- Opens a cockpit canopy from outside: turns the latch's spindle by 90°.
- Spindle: plain round steel, 12 mm. It stands 12 mm out of a bronze sleeve, 18 across, on which the handle's inner face rests.
- The handle must come off again for service, from outside, with a hexagon key. The spindle has no flat or key.
- A hand pushes with up to 100 N, and wants at least 110 mm of lever.
- Must have no sharp edges; rescuers may pull it in a hurry.
- Dry hall, painted red like other emergency controls.
- 5 a year.

With 12 mm of spindle to hold, I make the handle from 12 mm 5052 plate, flush with the spindle's end. A laser cuts the outline, and tumbling takes off the edges.

The shape is a tapered bar: a round head of 34 mm, a tip of 18 mm, and 125 mm between their centres. At 100 N the bending across the bore is 100 × 125 / 2,210 mm³ = 6 MPa, so the sizes follow the hand and the fastening, not strength.

The bore is reamed to 12 mm. An M6 × 12 set screw with a dog point (ISO 4028) enters the head from the end opposite the grip, in the middle of the thickness, through 11 mm of metal. It must hold 100 N × 0.125 m = 12.5 N m. A flat point on a plain spindle would hold by grip alone, and fall short. Tightened to 7 N m, it presses with about 7 N m / (0.2 × 0.006 m) = 5,800 N. With friction of 0.15 at the screw and at the bore, that holds 2 × 0.15 × 5,800 N × 0.006 m = 10.4 N m, a sixth too little, and the handle could slip in a rescuer's hand.

So the screw's point, 4 mm across and 3 mm long, locks into a hole in the spindle. I ask the spindle's designer for that hole: 4.2 mm across and 4 mm deep, 6 mm from the outer end, on the side away from the grip. About 2.6 mm of the point bears on the hole's wall, 4.3 mm from the axis. Even with no grip at all, the load there is 12.5 N m / 0.0043 m = 2,900 N. That is 230 MPa of shear in the hardened point, which bears over twice as much, and 2,900 / (4 × 2.6) = 280 MPa on the wall, where mild steel bears about 350 MPa. The screw ends 2 mm below the head's rim, and still comes out with a hexagon key. The joint is still to be tested at 12.5 N m.

The part in FreeCAD (millimetres):

```python
"""Outer handle."""

import math
import FreeCAD as App
import Part
from FreeCAD import Vector

X, Y, Z = Vector(1, 0, 0), Vector(0, 1, 0), Vector(0, 0, 1)


def polar(r, angle):
    return Vector(r * math.cos(math.radians(angle)), r * math.sin(math.radians(angle)), 0)


def stadium(x0, r0, x1, r1):
    """Two circles on the x axis and their tangents."""
    lean = math.degrees(math.acos((r0 - r1) / (x1 - x0)))
    a, b, c, d = (X * x + polar(r, way * lean) for x, r, way in ((x0, r0, 1), (x0, r0, -1), (x1, r1, -1), (x1, r1, 1)))
    curves = [
        Part.Arc(a, Vector(x0 - r0, 0, 0), b),
        Part.LineSegment(b, c),
        Part.Arc(c, Vector(x1 + r1, 0, 0), d),
        Part.LineSegment(d, a),
    ]
    return Part.Face(Part.Wire([curve.toShape() for curve in curves]))


SET_SCREW_D = 6  # ISO 4028
SPINDLE_D = 12
HUB_D = 34
HANDLE_L = 125
HANDLE_T = 12

outline = stadium(0, HUB_D / 2, HANDLE_L, 9)
outline.rotate(Vector(0, 0, 0), Z, -90)
blank = outline.extrude(Z * HANDLE_T)

spindle = Part.makeCylinder(SPINDLE_D / 2, HANDLE_T + 2, Vector(0, 0, -1))

# A set screw in the hub, from its +y side; the hole ends inside the spindle hole
set_screw = Part.makeCylinder(SET_SCREW_D / 2, (HUB_D - SPINDLE_D) / 2 + 3, Vector(0, HUB_D / 2, HANDLE_T / 2), -Y)

result = blank.cut(spindle).cut(set_screw)
Part.show(result)
```
